Datum: middle of the housing's front face; x away from the ports, z outwards.
- Closes a scanner's front, holds its windows, and lets light out and the picture in.
- Housing: face 77 × 65 mm; M3 × 20 screws at (±33.5, ±26.5), threads starting at z −10. Tongues 1.2 high and 1 thick stand mid-side: 30 long, but 20 at the +x end.
- Gasket: 1.2 wide, centred on x ±36.4 and y ±30.4, passing inside the screws.
- Camera glass: 25 × 25 × 1.5, centred at (−4, 0). A 2.4 mm laser beam leaves at (−11, −7.5).
- Lamps: (±4.5, ±22), (±13.5, ±22), (±26.3, ±6.5). Their eight-sided window, 65.8 × 58, is 1.5 thick with its tape; posts back it at z 6.5.
- No lamp light may reach the camera glass sideways.
- IP67, 0 to 45 °C; 4,000 a year.

The cover must be stiff, opaque and flat at the seal, with many recesses. Die-cast aluminium A380 gives all that in one shot; only the screw holes are drilled. Powder coat protects it.

The posts at z 6.5 and 1.5 mm of window put the seats at z 8. A 2 mm face in front makes the cover 10 mm high.

There are five openings, one for the camera and four for the lamps. Their edges slope at 45°, so light spreads without striking a deep wall. The camera opening narrows from 23.5 to 19.5 mm. The laser beam's edge lies 8.7 mm from the centre, inside the 9.75 mm half width. A wall 1.2 mm thick round the glass blocks light between the panes.

Screw seats 3 mm above the joint give each screw 7 mm of thread. The heads sink below the sloping corners.

Notches clear the tongues by 0.5 mm at each end. The short one stops the cover going on backwards. Beside the long-side notches, 1.5 mm of land remains for the gasket.

CAD program (FreeCAD, mm):

```python
"""Front cover. The origin is the middle of its outer face, and z runs inwards: the housing's front face, the brief's datum, is z = 10. x is as in the brief, y is reversed."""

from math import atan2, degrees, radians, sqrt, tan

import FreeCAD as App
import Part
from FreeCAD import Vector


def four(x, y, centre=0):
    """The corners of a rectangle whose centre lies on the x axis."""
    return [(centre + i * x, j * y) for i in (-1, 1) for j in (-1, 1)]


CLEARANCE = {2: 2.4, 2.5: 2.9, 3: 3.4, 4: 4.5, 5: 5.5}
LENGTH = 78
WIDTH = 66
CORNER = 7.5
FRONT_SEAM = 10
COVER_SCREWS = four(33.5, 26.5)
COUNTERBORE, SCREW_SEAT = 6.4, 3
TONGUES = [(0, WIDTH / 2, 30), (90, LENGTH / 2, 20), (180, WIDTH / 2, 30), (270, LENGTH / 2, 30)]
TONGUE_ANGLE = 55
NOTCH_H = 3
NOTCH_D = 1.8
NOTCH_PLAY = 0.5
LENS_X = -4
FRONT_L, FRONT_W = 77, 65
FACE_HALF, FACE_CORNER, BEVEL_H, FACET_ANGLE = (34.5, 30.3), (18.5, 16.5), 5.5, 24
FACE_T, PANE_T, PANE_PLAY, OPENING_TAPER = 2, 1.5, 0.25, 45
CAMERA_OPENING, OPENING_CORNER, CAMERA_PANE, DIVIDER = 23.5, 2.8, 25, 1.2
LONG_OPENING = [(16.5, 15.3), (23.8, 22.5), (16.3, 29)]
SHORT_OPENING = [(20.3, 13), (27, 20), (32.5, 14.5)]
LIGHT_PANE, FRONT_ROOM = (32.9, 29, 33.6), (34.2, 29.7, 37.5)
PANE_TOP = FACE_T + PANE_T
Z_AXIS = Vector(0, 0, 1)


def rounded(length, width, corner):
    """The points of a rectangle, anticlockwise, and its corner radius."""
    a, b = length / 2, width / 2
    return [(a, -b), (a, b), (-a, b), (-a, -b)], corner


def octagon(size, grow=0, corner=4):
    """size: half length, half width, and how far out the cut corners lie."""
    a, b, n = (v + grow for v in size)
    x, y = n * sqrt(2) - b, n * sqrt(2) - a
    points = [(a, -y), (a, y), (x, b), (-x, b), (-a, y), (-a, -y), (-x, -b), (x, -b)]
    return points, corner + grow


def wire(outline, z, grow=0):
    """A convex outline with rounded corners at height z, offset outwards by grow."""
    points, corner = outline
    points = [Vector(x, y, z) for x, y in points]
    normals = [
        (q - p).cross(Z_AXIS).normalize() for p, q in zip(points, points[1:] + points[:1])
    ]
    arcs = []
    for p, before, after in zip(points, normals[-1:] + normals[:-1], normals):
        centre = p - (before + after) * (corner / (1 + before.dot(after)))
        start = degrees(atan2(before.y, before.x))
        end = start + degrees(before.getAngle(after))
        arcs.append(Part.makeCircle(corner + grow, centre, Z_AXIS, start, end))
    edges = []
    for arc, following in zip(arcs, arcs[1:] + arcs[:1]):
        p = arc.valueAt(arc.LastParameter)
        q = following.valueAt(following.FirstParameter)
        edges += [arc, Part.makeLine(p, q)]
    return Part.Wire(edges)


def tapered(outline, z, height, taper):
    """A solid from z to z + height that narrows on the way, or widens if taper is negative."""
    grow = -abs(height) * tan(radians(taper))
    return Part.makeLoft([wire(outline, z), wire(outline, z + height, grow)], True, True)


def front_openings():
    long = LONG_OPENING + [(-x, y) for x, y in reversed(LONG_OPENING)]
    short = [(x, -y) for x, y in SHORT_OPENING] + SHORT_OPENING[::-1]
    camera = rounded(CAMERA_OPENING, CAMERA_OPENING, OPENING_CORNER)
    openings = [tapered(camera, 0, FACE_T, OPENING_TAPER).translated(Vector(LENS_X, 0, 0))]
    for points in (long, short):
        opening = tapered((points, OPENING_CORNER), 0, FACE_T, OPENING_TAPER)
        openings += [opening, opening.rotated(Vector(0, 0, 0), Z_AXIS, 180)]
    return openings


def side_wedges(outside, thickness, height, play=0):
    """A wedge under the front seam in each side; outside: how far its face lies within the housing's outline."""
    wedges = []
    for angle, half, length in TONGUES:
        top = length / 2 + play
        bottom = top - height / tan(radians(TONGUE_ANGLE))
        points = [(-top, 0), (-bottom, -height), (bottom, -height), (top, 0), (-top, 0)]
        profile = Part.makePolygon(
            [Vector(x, outside - half, FRONT_SEAM + z) for x, z in points]
        )
        wedge = Part.Face(profile).extrude(Vector(0, thickness, 0))
        wedges.append(wedge.rotated(Vector(0, 0, 0), Z_AXIS, angle))
    return wedges


def front_casting():
    cover = tapered(rounded(FRONT_L, FRONT_W, CORNER - 0.5), FRONT_SEAM, -FRONT_SEAM, 1.5)
    # Bevelled sides, and a sloping facet at each corner
    face = rounded(2 * FACE_HALF[0], 2 * FACE_HALF[1], 5)
    back = rounded(2 * (FRONT_L - FACE_HALF[0]), 2 * (FRONT_W - FACE_HALF[1]), 11)
    bevel = Part.makeLoft([wire(face, 0), wire(back, 2 * BEVEL_H)], True, True)
    cover = cover.common(bevel)
    for i, j in four(1, 1):
        a = Vector(i * FACE_CORNER[0], j * FACE_HALF[1], 0)
        b = Vector(i * FACE_HALF[0], j * FACE_CORNER[1], 0)
        outward = (a - b).cross(Vector(0, 0, i * j)).normalize()
        normal = Z_AXIS - outward * tan(radians(FACET_ANGLE))
        facet = Part.makeBox(200, 200, 50, Vector(-100, -100, -50))
        facet.Placement = App.Placement(a, App.Rotation(Z_AXIS, normal))
        cover = cover.cut(facet)
    cover = cover.cut(side_wedges(0, NOTCH_D, NOTCH_H, NOTCH_PLAY))
    # Room for the lighting, and the seats of the two panes
    cover = cover.cut(
        tapered(octagon(FRONT_ROOM), FRONT_SEAM, -(FRONT_SEAM - PANE_TOP - 1), 2.5)
    )
    cover = cover.cut(tapered(octagon(LIGHT_PANE, PANE_PLAY), FACE_T, PANE_T + 1, -3))
    seat = CAMERA_PANE + 2 * PANE_PLAY
    divider = tapered(
        rounded(seat + 2 * DIVIDER, seat + 2 * DIVIDER, 2 + DIVIDER), FACE_T, PANE_T, 3
    )
    pane = tapered(rounded(seat, seat, 2), FACE_T, PANE_T, -3)
    cover = cover.fuse(divider.cut(pane).translated(Vector(LENS_X, 0, 0)))
    # Five openings
    cover = cover.cut(front_openings())
    return cover.cut(
        [
            Part.makeCone(
                COUNTERBORE / 2,
                COUNTERBORE / 2 + 6 * tan(radians(3)),
                6,
                Vector(x, y, FRONT_SEAM - SCREW_SEAT),
                Vector(0, 0, -1),
            )
            for x, y in COVER_SCREWS
        ]
    )


result = front_casting().cut(
    [Part.makeCylinder(CLEARANCE[3] / 2, FRONT_SEAM, Vector(x, y, 0)) for x, y in COVER_SCREWS]
).removeSplitter()
Part.show(result)
```
